Main housing of a deep-sea thruster, with oil inside and sea outside at nearly equal pressure. 60 a year. Heights run from the rear face (0) to the front face (330).
- Outside: 230 mm, for two 50 mm straps.
- Rear: cover pilot 199.94 × 6; twelve M5 × 25 on 215, first at 15°, gripping 4.5.
- A sealed 199.4 mm piston travels between 6 and 87.
- At 99, a 198.8 mm ring pushes forward with 53 kN. Its M6 screws pass through on a 182 circle.
- A 190.9 mm plate at 110 to 170 sheds heat into the wall.
- Front: sealed spigot 199.84 × 55, behind it a 198 mm plate at 230 to 275; two 6 mm dowels on 215 at ±90°, 10 proud, for clocking only.
- At 0°: three face-sealed 5/8-18 UNF connectors, threads 13 long, at 125, 170 and 215.
- At 180°: G1/8 ports at 125 and 200, 20 mm seats; M6 × 10 earth screw with 1.6 washer at 162.

Pressure hardly loads this wall; the threads and the ring's push set it. Titanium grade 2 stands the sea uncoated. Thick tube is turned and bored from both ends, then milled.

Both ends are bored to 200 mm, which leaves 15 mm for the M5 threads. Between 99 and 222 the bore narrows to 191 mm. That waist does three jobs:
- Its rear shoulder takes the ring: 53 kN on about 2,090 mm² is 25 MPa.
- It clears the M6 screws by 1.5 mm.
- Honed, it leaves the plate only 0.1 mm of play.

The connectors need a flat for their face seals. It lies 105 mm from the axis, which leaves 9.5 mm of thread in the waist, less at one edge of the port at 215; in the 200 mm bore only 5 mm would remain. The flat ends at 67.5 and 272.5, so both straps find a full cylinder.

Each bore opens with a 20° mouth, 3 mm long, to lead the O-rings in. The dowel holes are 6.3 mm, so they don't fight the spigot. The earth screw's hole is blind.

CAD program (CadQuery, mm):

```python
"""Pod barrel. The rims of the flat and of the three seats are broken on the mill."""

from math import cos, radians, sin, tan
import cadquery as cq


class Bolts:
    def __init__(self, size, length, pcd, angles):
        self.size = size
        self.length = length
        self.pcd = pcd
        self.angles = angles


def evenly(count, first=0):
    return [first + 360 * k / count for k in range(count)]


def polar(r, angle):
    return r * cos(radians(angle)), r * sin(radians(angle))


def spots(bolts):
    return [polar(bolts.pcd / 2, a) for a in bolts.angles]


edge = 0.5
pitch = {3: 0.5, 4: 0.7, 5: 0.8, 6: 1, 8: 1.25}
dowel_d, dowel_l = 6, 20
mouth_l, mouth_angle = 3, 20  # lead-in of each bore that a ring enters
pod_d = 230
cover_bolts = Bolts(5, 25, 215, evenly(12, 15))  # long, as a spring between piston and cover pushes the cover off: they still hold when a rod has caught it
cover_grip = 4.5
barrel_l = 330
barrel_bore, barrel_waist = 200, 191
rear_bore_l, front_bore_l = 99, 108
flat_z, flat_l, flat_w, flat_r = 170, 205, 96, 105
port_step = 45
port_zs = [flat_z + k * port_step for k in (-1, 0, 1)]
port_d = 15.875
oil_zs = [125, 200]
oil_d = 9.728
oil_seat_d, oil_seat_r = 20, 111
bond_screw, bond_washer_t, bond_z, bond_seat_r = Bolts(6, 10, 0, [0]), 1.6, 162, 114  # for the vehicle's 10 mm2 earth strap, on the far side
pod_dowels = Bolts(dowel_d, dowel_l, 215, [90, 270])
clocking_d = 6.3  # the barrel's holes for them: the spigot centres, the clamped faces carry the torque, and the dowels only clock


def tap_depth(bolts, grip):
    """Full thread to two pitches past the screw's tip."""
    return bolts.length - grip + 2 * pitch[bolts.size]


def face_up(z):
    return cq.Plane((0, 0, z), (1, 0, 0), (0, 0, 1))


def face_down(z):
    return cq.Plane((0, 0, z), (1, 0, 0), (0, 0, -1))


def hole_cutter(d, depth, point=False):
    """A hole down from the origin, flat or ending in the drill's point."""
    tip = depth + point * d / 2 * tan(radians(31))
    return (
        cq.Workplane("XZ")
        .polyline([(0, 0), (d / 2, 0), (d / 2, -depth), (0, -tip)])
        .close()
        .revolve(360, (0, 0, 0), (0, 1, 0))
        .val()
    )


def holes(face, places, d, depth, point=False):
    cutter = hole_cutter(d, depth, point)
    return cq.Workplane(face).pushPoints(places).eachpoint(lambda loc: cutter.moved(loc), True)


def tapped_holes(face, places, size, depth):
    thread = holes(face, places, size, depth)
    drill = holes(face, places, size - pitch[size], depth + 3 * pitch[size], point=True)
    return thread.add(drill)


step = barrel_l - front_bore_l
pod_r, bore_r, waist_r = pod_d / 2, barrel_bore / 2, barrel_waist / 2
mouth_r = round(barrel_bore + 2 * mouth_l * tan(radians(mouth_angle)), 1) / 2

barrel = (
    cq.Workplane("XZ")
    .polyline([
        (bore_r, mouth_l),
        (mouth_r, 0),
        (pod_r - edge, 0),
        (pod_r, edge),
        (pod_r, barrel_l - edge),
        (pod_r - edge, barrel_l),
        (mouth_r, barrel_l),
        (bore_r, barrel_l - mouth_l),
        (bore_r, step),
        (waist_r + 2, step),
        (waist_r, step - 2),
        (waist_r, rear_bore_l + edge),
        (waist_r + edge, rear_bore_l),
        (bore_r, rear_bore_l),
    ])
    .close()
    .revolve(360, (0, 0, 0), (0, 1, 0))
)

# flat and its ports
flat = cq.Workplane("YZ", origin=(flat_r, 0, 0))
barrel = barrel.cut(flat.center(0, flat_z).slot2D(flat_l, flat_w, 90).extrude(pod_r - flat_r + 1))
ports = (
    cq.Workplane("YZ", origin=(flat_r, 0, 0))
    .pushPoints([(0, z) for z in port_zs])
    .circle(port_d / 2)
    .extrude(-20)
)
barrel = barrel.cut(ports)

# oil ports and their seats
oil_places = [(0, z) for z in oil_zs]
oil_holes = cq.Workplane("YZ", origin=(-oil_seat_r, 0, 0)).pushPoints(oil_places).circle(oil_d / 2).extrude(20)
oil_seats = cq.Workplane("YZ", origin=(-oil_seat_r, 0, 0)).pushPoints(oil_places).circle(oil_seat_d / 2).extrude(-10)
barrel = barrel.cut(oil_holes).cut(oil_seats)

# earth strap's seat and screw
bond_face = cq.Plane((-bond_seat_r, 0, bond_z), (0, 1, 0), (-1, 0, 0))
barrel = barrel.cut(cq.Workplane(bond_face).circle(oil_seat_d / 2).extrude(10))
barrel = barrel.cut(tapped_holes(bond_face, [(0, 0)], bond_screw.size, tap_depth(bond_screw, bond_washer_t)))

# end faces
barrel = barrel.cut(tapped_holes(face_down(0), spots(cover_bolts), cover_bolts.size, tap_depth(cover_bolts, cover_grip)))
barrel = barrel.cut(holes(face_up(barrel_l), spots(pod_dowels), clocking_d, dowel_l / 2 + 2, point=True))

result = barrel
```
